Inside a helmet's nape dial, a pinion draws two toothed band tails together and holds them. It turns on a 5.8 mm post. Measured along the post from the dial cover's outer face, the racks lie 2.0 to 5.2 mm inward, one above and one below, module 1 and 20°, with pitch lines 6 mm from the axis and reference lines, where tooth and gap are alike, at 6.3 mm; the housing's floor is 5.4 mm inward, with a well 0.4 mm deep and 15.4 mm wide round the post, and the cover's hole is 15 mm wide. Outward, a fixed ring has 24 ratchet teeth, 3 mm high, with crests at 12.7 mm radius and roots at 13.5 mm. A knob, its underside 3.2 mm out, drives by two 3 mm pins at 10.8 mm radius, and needs 14° of free turn before it drives in the loosening direction, while two 2 mm pins at 11.5 mm radius, 105° ahead of the first two in that direction, lift whatever holds the ratchet. Each rack pulls with 15 N. The number needed is 60,000 a year.

Holding the setting takes a spring and driving takes a gear; in acetal both can be one injection moulding.

Twelve teeth give a 6 mm pitch radius. So few would be undercut at 20°, so the profile is shifted by 0.3, which makes the tips 14.6 mm across and still passes the cover. The teeth are 5.8 mm long and reach past both racks. A collar ends 0.1 mm under the knob, so the pinion can't ride outward and lose mesh.

Two lugs and the thick roots of the two pawls reach out to 12 mm radius, the lugs' corners to 12.4 mm, which clears the ratchet's crests by 0.3 mm. The gap in which each knob pin moves is 30° wide; the pin fills 16°, which leaves the 14°.

Two pawls, 1.2 mm thick, 2.6 mm high and about 14 mm long, click over the ring. In clicking they bend 1 mm at 0.9 % strain. In the free turn the knob's 2 mm pins press them in by 1.3 mm, 11.3 mm from their roots, which takes 3 × 1.3 × 1.2 / (2 × 11.3²) = 1.8 %; acetal stands about 3 %, often repeated. The racks' 2 × 15 × 6 = 180 N·mm puts about 10 N on each pawl, along its length, or 3 MPa. Such slim struts would sooner buckle: with their square ends flat on the ratchet's teeth, at π²EI/L² = π² × 2,700 × 0.374 / 14², or about 50 N.

CAD program (FreeCAD, mm):

```python
"""Pinion. Involute teeth under a hub with two lugs and two springy pawls.

Z is its axis and points outward, to the knob. z = 0 is the centre of the racks' curve;
the dial cover's outer face lies at z = FLOOR, which is 95.6.
"""

import math
import FreeCAD as App
import Part
from FreeCAD import Vector

RACK_R = 92
BAND_T = 1.5
PLAY = 0.2
MODULE, TEETH, SHIFT, BACKLASH, PRESSURE = 1, 12, 0.3, 0.2, 20
PITCH_R = MODULE * TEETH / 2
TIP_R, ROOT_R = PITCH_R + (1 + SHIFT) * MODULE, PITCH_R - (1.25 - SHIFT) * MODULE
WALL = 1.8
CHANNEL = BAND_T + 1.5 * PLAY  # half its depth
FLOOR = RACK_R + CHANNEL + WALL
WELL = 0.4  # depth of the well in the housing's floor; the teeth end 0.1 short of its bottom
RATCHET_ROOT = 13.5
RING_H = 3
PAWL_Y, PAWL_T, PAWL_H, PAWL_ROOT, LUG_W, LUG_R, FREE_PLAY = 9.5, 1.2, 2.6, 4.5, 3, 12, 14
DOG = (3, 10.8, 8)
POST_D = 5.8
DRAFT = 1


def pawl_tip():
    return -math.sqrt((RATCHET_ROOT - 0.1) ** 2 - PAWL_Y**2)


def polar(r, angle):
    return r * math.cos(math.radians(angle)), r * math.sin(math.radians(angle))


def prism(points, z, height):
    corners = [Vector(x, y, z) for x, y in points]
    return Part.Face(Part.makePolygon(corners + corners[:1])).extrude(Vector(0, 0, height))


base = PITCH_R * math.cos(math.radians(PRESSURE))
involute = lambda r: math.degrees(math.sqrt(max(r * r / base**2 - 1, 0)) - math.acos(min(base / r, 1)))
half = math.degrees((math.pi * MODULE / 2 + 2 * SHIFT * MODULE * math.tan(math.radians(PRESSURE)) - BACKLASH / 2) / (2 * PITCH_R)) + involute(PITCH_R)
stop = 2 * DOG[2] + FREE_PLAY
tooth_h = WALL + 2 * CHANNEL + WELL

hub_z = FLOOR + 0.1
tooth_z = hub_z - tooth_h
axis = Vector(0, 0, 1)

flank = [Vector(*polar(r, half - involute(r)), tooth_z) for r in (base, (base + TIP_R) / 2, TIP_R)]
other_flank = [Vector(p.x, -p.y, p.z) for p in flank]
foot = Vector(flank[0].x * 0.8, flank[0].y * 0.8, tooth_z)
other_foot = Vector(foot.x, -foot.y, tooth_z)
outline = [
    Part.LineSegment(foot, flank[0]),
    Part.Arc(*flank),
    Part.LineSegment(flank[2], other_flank[2]),
    Part.Arc(other_flank[2], other_flank[1], other_flank[0]),
    Part.LineSegment(other_flank[0], other_foot),
    Part.LineSegment(other_foot, foot),
]
tooth = Part.Face(Part.Wire([curve.toShape() for curve in outline])).extrude(Vector(0, 0, tooth_h))
pinion = Part.makeCylinder(ROOT_R, tooth_h, Vector(0, 0, tooth_z))
for i in range(TEETH):
    pinion = pinion.fuse(tooth.rotated(Vector(0, 0, 0), axis, i * 360 / TEETH))

lug = prism([(ROOT_R, -LUG_W), (LUG_R, -LUG_W), (LUG_R, 0), (ROOT_R, 0)], hub_z, PAWL_H)
pawl = prism(
    [
        polar(ROOT_R, stop),
        polar(LUG_R, stop),
        (PAWL_ROOT + 1.9, PAWL_Y),
        (pawl_tip(), PAWL_Y),
        (pawl_tip(), PAWL_Y - PAWL_T),
        (PAWL_ROOT, PAWL_Y - PAWL_T),
        (PAWL_ROOT + 0.7, PAWL_Y - PAWL_T - 0.7),
    ],
    hub_z,
    PAWL_H,
)
hub = Part.makeCylinder(TIP_R, PAWL_H, Vector(0, 0, hub_z))
for angle in (0, 180):
    hub = hub.fuse(lug.rotated(Vector(0, 0, 0), axis, angle)).fuse(pawl.rotated(Vector(0, 0, 0), axis, angle))
pinion = pinion.fuse(hub.removeSplitter())

# the collar by which the knob keeps it in mesh
pinion = pinion.fuse(Part.makeCylinder(ROOT_R, RING_H, Vector(0, 0, hub_z))).removeSplitter()

bore_r = POST_D / 2 + PLAY / 4
bore = Part.makeCone(
    bore_r,
    bore_r + 10 * math.tan(math.radians(DRAFT / 2)),
    10,
    Vector(0, 0, FLOOR + RING_H + PLAY),
    Vector(0, 0, -1),
)
pinion = pinion.cut(bore).removeSplitter()

result = pinion
Part.show(result)
```
